The cover of a small robot's head shows two ultrasonic eyes and a mouth, and lets a joystick through the top. It carries 100 g set on top but no joystick load, and servos lift it, so weight counts. Heights are from the leg pins; −y is the front.
- Floor joint at 14.5 mm: 30.7 mm from the axis to the long faces, 35 mm to the short ones. The floor's lip stands 1.4 mm up inside, and stops short of the face and of the screws.
- Three 2.2 mm tapping screws from below, radius 30 mm, azimuths −30, 90 and 210°, ending at 20.7 mm.
- Face: leaning back 20° through y = −29.5 at 25.9 mm. Sensor board 45 × 20 mm, its front 4.4 mm behind; 16 mm cans 26 mm apart; a 10.2 × 3.7 mm crystal 7.3 mm below their line; solder joints 1 mm proud, 7.8 mm above it.
- Joystick dome: 13.2 mm radius about 31.3 mm. Stay below 41 mm, under its tilting cap.
- 100 a year.

With only 100 g to carry, the wall can be as thin as three printed beads: 1.4 mm of PLA. The shell prints with its top on the bed, and support stands only in the eye holes and under the rounded edge.

The face is the exception. There the wall is thickened inward to 4.4 mm for the sensor board to seat on, and whatever stands in the board's way is cut back to 0.25 mm of play. The cans fill 16.4 mm holes and the crystal shows in an 11.2 × 4.7 mm slot with a broken edge. The slot's lower lip lies beyond the reach of that break: the shell rounds away there to 1 mm behind the face, and the cut ends at 0.5 mm. That alone would leave the lip sharp, at some 50°, so it has a 0.5 mm chamfer of its own, cut forward and down, which leaves two edges blunter than square. A recess 1.8 mm deep clears the solder joints.

The top lies at 36.3 mm. Its opening is cut as a sphere of 13.7 mm radius about the stick's pivot, so the gap to the dome stays 0.5 mm however the stick tilts.

Three 5.6 mm bosses run into the short walls. Each has a 1.75 mm hole 8 mm deep, which the screw enters by 6.2 mm. Its point takes some 1.8 mm of that, so the full thread holds over 4.4 mm, twice its diameter. Just above the joint the wall is upright inside, to fit the floor's lip.

The part in FreeCAD (millimetres):

```python
"""Head shell."""

import FreeCAD as App
import Part
from FreeCAD import Vector
from math import cos, radians, sin

PAIRS = (-30, 90, 210)  # azimuths of the short faces, each with a screw
SIDES = (-90, 30, 150)  # azimuths of the long faces
SEAM_BREAK = 0.3
PILOT_D = 1.75
PLATFORM_TO = 10.5
HEAD_SEAM, HEAD_TOP, HEAD_ROUND, HEAD_WALL = 14.5, 36.3, 4, 1.4  # three beads: the shell is a cover, and the joystick stands on the floor
HEAD_CORE = [(PLATFORM_TO - 0.5, 23.4, 29.5), (17.9, 28.1, 31.9), (HEAD_TOP - HEAD_ROUND, 22.9, 29.4)]
HEAD_LAND = HEAD_SEAM + 0.8  # up to here the shell is upright inside, for the lip
HEAD_SCREW_R = 30
HEAD_BOSS_D = 5.6
EYE_PITCH, EYE_Y, EYE_Z, FACE_SLOPE = 26, -29.5, 25.9, 20
EYE_D = 16.4
RANGE_L, RANGE_W, RANGE_DEPTH = 45, 20, 4.4
MOUTH_DROP, MOUTH_L, MOUTH_W, MOUTH_BREAK = 7.3, 11.2, 4.7, 0.5
MOUTH_LIP_BACK = 1  # the lower lip lies so far behind the face, where the shell rounds away
RANGE_PADS_Y = 7.8
JOINT_ROOM = (12, 3.4, 1.8)
PIVOT_Z = 31.3
DOME_R = 13.2
DOME_PLAY = 0.5


def polar(radius, azimuth):
    return radius * cos(radians(azimuth)), radius * sin(radians(azimuth))


def corners(side, pair, z):
    """A hexagon with three long faces at the apothem side and three short ones at pair."""
    x = (pair - side / 2) / cos(radians(30))
    return [
        Part.Vertex(s * x, -side, z).rotated(Vector(0, 0, 0), Vector(0, 0, 1), a + 90).Point
        for a in SIDES for s in (-1, 1)
    ]


def hexagon(side, pair, z=0):
    points = corners(side, pair, z)
    return Part.makePolygon(points + points[:1])


def skin(rows, radius):
    """A tapered hexagonal body with every edge rounded."""
    body = Part.makeLoft([hexagon(side, pair, z) for z, side, pair in rows], True, True)
    return body.makeOffsetShape(radius, 1e-4, inter=True)


def head_skin(inset=0):
    return skin(HEAD_CORE, HEAD_ROUND - inset)


def outline(body, z):
    return Part.makePlane(100, 100, Vector(-50, -50, z)).common(body).Faces[0]


HEAD_SCREWS = [polar(HEAD_SCREW_R, a) for a in PAIRS]
FACE = App.Placement(Vector(0, EYE_Y, EYE_Z), App.Rotation(Vector(1, 0, 0), 90 - FACE_SLOPE))
EYES = [(-EYE_PITCH / 2, 0), (EYE_PITCH / 2, 0)]


def on_face(shape):
    """Places a shape drawn in the frame of the face, with z pointing out of it."""
    return shape.transformed(FACE.toMatrix())


def mouth(length, width, z):
    """The outline of a slot round the middle of the mouth, in the frame of the face."""
    r, y = width / 2, -MOUTH_DROP
    x = length / 2 - r
    return Part.Wire([
        Part.LineSegment(Vector(-x, y - r, z), Vector(x, y - r, z)).toShape(),
        Part.Arc(Vector(x, y - r, z), Vector(x + r, y, z), Vector(x, y + r, z)).toShape(),
        Part.LineSegment(Vector(x, y + r, z), Vector(-x, y + r, z)).toShape(),
        Part.Arc(Vector(-x, y + r, z), Vector(-x - r, y, z), Vector(-x, y - r, z)).toShape(),
    ])


def range_room(play, depth):
    """The range module's board with play round it, from its front face inward."""
    length, width = RANGE_L + 2 * play, RANGE_W + 2 * play
    room = Part.makeBox(length, width, depth, Vector(-length / 2, -width / 2, -RANGE_DEPTH - depth))
    upright = [e for e in room.Edges if abs(e.CenterOfMass.z + RANGE_DEPTH + depth / 2) < 0.01]
    return on_face(room.makeFillet(1.5 + play, upright))


def make_head_shell():
    board_room, land = range_room(0.25, 4), outline(head_skin(HEAD_WALL + 0.02), HEAD_LAND)
    above_seam = Part.makeBox(100, 100, 50, Vector(-50, -50, HEAD_SEAM))
    height = HEAD_TOP - HEAD_SEAM

    # the range module seats on a thicker face wall
    seat = on_face(Part.makeBox(RANGE_L + 8, 2 * RANGE_W, RANGE_DEPTH, Vector(-RANGE_L / 2 - 4, -RANGE_W, -RANGE_DEPTH)))
    bosses = []
    for a in PAIRS:
        post = Part.makeCylinder(HEAD_BOSS_D / 2, height, Vector(HEAD_SCREW_R, 0, HEAD_SEAM))
        web = Part.makeBox(HEAD_BOSS_D, HEAD_BOSS_D - 1, height, Vector(HEAD_SCREW_R, -(HEAD_BOSS_D - 1) / 2, HEAD_SEAM))
        bosses.append(post.fuse(web).rotated(Vector(0, 0, 0), Vector(0, 0, 1), a))
    inside = seat.multiFuse(bosses).common(head_skin(HEAD_WALL / 2)).common(above_seam)

    seam = Part.makePlane(100, 100, Vector(-50, -50, HEAD_SEAM))
    pieces, _ = head_skin().generalFuse([seam])
    shell = max(pieces.Solids, key=lambda s: s.CenterOfMass.z)
    bottom = min(shell.Faces, key=lambda f: f.CenterOfMass.z)
    shell = shell.makeChamfer(SEAM_BREAK, bottom.Edges)
    shell = shell.cut(head_skin(HEAD_WALL))
    shell = shell.cut(land.extrude(Vector(0, 0, HEAD_SEAM - HEAD_LAND)))
    shell = shell.fuse(inside).removeSplitter()
    shell = shell.cut(board_room)

    # eyes and mouth to the HC-SR04's cans and crystal
    through = RANGE_DEPTH + 2.5
    for x, y in EYES:
        shell = shell.cut(on_face(Part.makeCylinder(EYE_D / 2, through, Vector(x, y, 2 - through))))
    slot = Part.Face(mouth(MOUTH_L, MOUTH_W, 2)).extrude(Vector(0, 0, -through))
    shell = shell.cut(on_face(slot))
    lips = [
        mouth(MOUTH_L + more, MOUTH_W + more, z)
        for z, more in ((-MOUTH_BREAK, 0), (MOUTH_BREAK, 4 * MOUTH_BREAK))
    ]
    shell = shell.cut(on_face(Part.makeLoft(lips, True, True)))

    # the lower lip lies too deep for that break, and gets its own, forward and down out of the slot
    lower_lip = Part.Face(mouth(MOUTH_L - MOUTH_BREAK, MOUTH_W - MOUTH_BREAK, -MOUTH_LIP_BACK - 1.5 * MOUTH_BREAK))
    shell = shell.cut(on_face(lower_lip).extrude(Vector(0, -4, -3).normalize() * 4))

    # room for the solder joints of the range module's lead
    length, width, depth = JOINT_ROOM
    joints = Part.makeBox(length, width, depth + 1, Vector(-length / 2, RANGE_PADS_Y - width / 2, -RANGE_DEPTH - 1))
    shell = shell.cut(on_face(joints))

    shell = shell.cut(Part.makeSphere(DOME_R + DOME_PLAY, Vector(0, 0, PIVOT_Z)))
    for x, y in HEAD_SCREWS:
        shell = shell.cut(Part.makeCylinder(PILOT_D / 2, 8, Vector(x, y, HEAD_SEAM)))
    return shell.removeSplitter()


result = make_head_shell()
Part.show(result)
```
